The driving half of a guide rod in an air cylinder, 4,000 a year. Datum: its front end, level with the tool plate's face.
- The plate has an 8 mm seat whose floor is 11 mm back, with a 6.1 mm hole in front of it. A 6 mm long M6 nut clamps it at 4 N m, 2.8 kN, and must stay tight under impacts.
- The plate's back is at 13.5 mm. The rod seal's wiper comes no nearer than 22 mm in use, but passes over everything at assembly.
- Guide: 8 mm plain bush, in damp air.
- A magnet holder and piston, 5.5 mm bore and 21.5 mm long together, start at 141.5 mm.
- Behind them comes a rear rod with a 5.5 mm socket 5 mm deep, then M5 thread to 14 mm, tightened at 2.5 N m.
- Side load 10 N, 117 mm ahead of the bush; thrust 151 N.

The rod slides in a plain bush and meets damp air, so it is 303 stainless, cold-drawn bar with a yield of 400 MPa, turned at both ends and then ground to 7.98 mm and polished. Bending gives 10 × 117 / 50 = 23 MPa, which is low.

The front stud has 6.5 mm of M6 thread, then a waist of 4.6 mm. At 2.8 kN the waist carries about 170 MPa and stretches, so the joint keeps some clamp after it settles. A 0.6 mm radius eases its corner at the shoulder. Tightening also twists the waist, which brings it to about 230 MPa; annealed bar could yield there. Stretch alone does not keep a nut from turning under impacts, so threadlocker goes on this thread and on the M5 at the rear.

Both threads are tightened against this part, so it needs a grip. Flats 7 mm across sit just behind the plate and end before 21 mm, outside the wiper. Their ends run out in 3 mm arcs, which a seal can slide over. The M6 thread and the shoulder, its edge broken by only 0.1 mm, would cut the seal's lips. So at assembly a tapered cap, 7.9 mm across at its back, covers the stud up to the shoulder. It goes through the 8 mm bush too, and comes off once the seal has passed.

At the rear a 5.48 mm shank centres holder and piston and reaches 2.5 mm into the rear rod's socket. The M5 stud behind it is 9.5 mm long.

The part in CadQuery (millimetres):

```python
"""Front rod. Waisted yoke stud, ground running length with spanner flats, shank for holder and piston, and the stud for the rear rod."""

import math
import cadquery as cq

ROD_D = 8
STROKE = 80
SHOULDER_EDGE = 0.1  # leaves the rod faces that clamp yoke and piston their full width
SEAL_LEAD = 30  # slope of the cones that seals pass, degrees
RING_X = 1
STOP_OUT = 10
YOKE_T = 13.5
ROD_SEAT_DEPTH = 2.5
NUT_M = 6
COVER_L = 28.5
CUSHION_PROUD = 6.5
BUFFER_PROUD = 1
PISTON_L = 14.5
PISTON_BORE = 5.5
HOLDER_L = 7
PACK_L = HOLDER_L + PISTON_L  # clamped between the rod halves
RING_T = 1
YOKE_GAP = 43
YOKE_X = -YOKE_GAP - YOKE_T
TRAVEL_IN = YOKE_GAP - BUFFER_PROUD - STOP_OUT
TRAVEL_OUT = STROKE - TRAVEL_IN
COVER_X = RING_X + RING_T
PACK_X = COVER_X + COVER_L + CUSHION_PROUD + TRAVEL_OUT
ROD_GROUND_D = ROD_D - 0.02  # f7
STUD_L = YOKE_T - ROD_SEAT_DEPTH
STUD_CHAMFER = 0.6
WAIST_D, WAIST_L, WAIST_R = 4.6, 4.5, 0.6  # the stud stretches here, and so keeps its clamp
FRONT_ROD_L = PACK_X - YOKE_X - STUD_L  # between its shoulders
SHANK_D, PILOT_L = PISTON_BORE - 0.02, 2.5  # f7; centres holder, piston and rear rod
JOINT_M, JOINT_L, JOINT_CHAMFER = 5, 9.5, 0.5  # stud for the rear rod
FRONT_ROD_END = STUD_L + FRONT_ROD_L + PACK_L + PILOT_L + JOINT_L
FLATS_AF = 7
FRONT_FLATS_L, RUN_OUT_R = 4, 3  # to hold the front rod by; their ends run out in arcs that the rod seal slides over
FRONT_FLATS_Z = YOKE_T + 3.6  # their middle, just behind the yoke


def cone_length(step):
    """Length of a seal lead-in that changes the radius by step."""
    return step / math.tan(math.radians(SEAL_LEAD))


def half_section(*corners):
    """A profile to revolve about z, from (diameter, z) corners."""
    return cq.Workplane("XZ").polyline([(d / 2, z) for d, z in corners]).close()


# Cold-drawn 303 bar; at assembly a tapered cap leads the rod seal over stud and shoulder, and threadlocker goes on both threads
shoulder, shank_end = STUD_L + FRONT_ROD_L, FRONT_ROD_END - JOINT_L
rod = half_section(
    (0, 0), (NUT_M - 2 * STUD_CHAMFER, 0), (NUT_M, STUD_CHAMFER),
    (NUT_M, STUD_L - WAIST_L), (WAIST_D, STUD_L - WAIST_L + cone_length((NUT_M - WAIST_D) / 2)), (WAIST_D, STUD_L),
    (ROD_GROUND_D - 2 * SHOULDER_EDGE, STUD_L), (ROD_GROUND_D, STUD_L + SHOULDER_EDGE), (ROD_GROUND_D, shoulder - SHOULDER_EDGE), (ROD_GROUND_D - 2 * SHOULDER_EDGE, shoulder),
    (SHANK_D, shoulder), (SHANK_D, shank_end - cone_length((SHANK_D - JOINT_M) / 2)), (JOINT_M, shank_end),
    (JOINT_M, FRONT_ROD_END - JOINT_CHAMFER), (JOINT_M - 2 * JOINT_CHAMFER, FRONT_ROD_END), (0, FRONT_ROD_END),
).revolve(360, (0, 0), (0, 1))
rod = (
    rod.edges("%CIRCLE")
    .filter(lambda e: abs(e.Center().z - STUD_L) < WAIST_R)
    .sort(lambda e: e.radius())[0]
    .fillet(WAIST_R)
)
flats = (
    cq.Workplane("YZ", origin=(0, 0, FRONT_FLATS_Z))
    .rarray(FLATS_AF + 2 * RUN_OUT_R, 1, 2, 1)
    .slot2D(FRONT_FLATS_L + 2 * RUN_OUT_R, 2 * RUN_OUT_R, 90)
    .extrude(ROD_D, both=True)
)

result = rod.cut(flats)
```
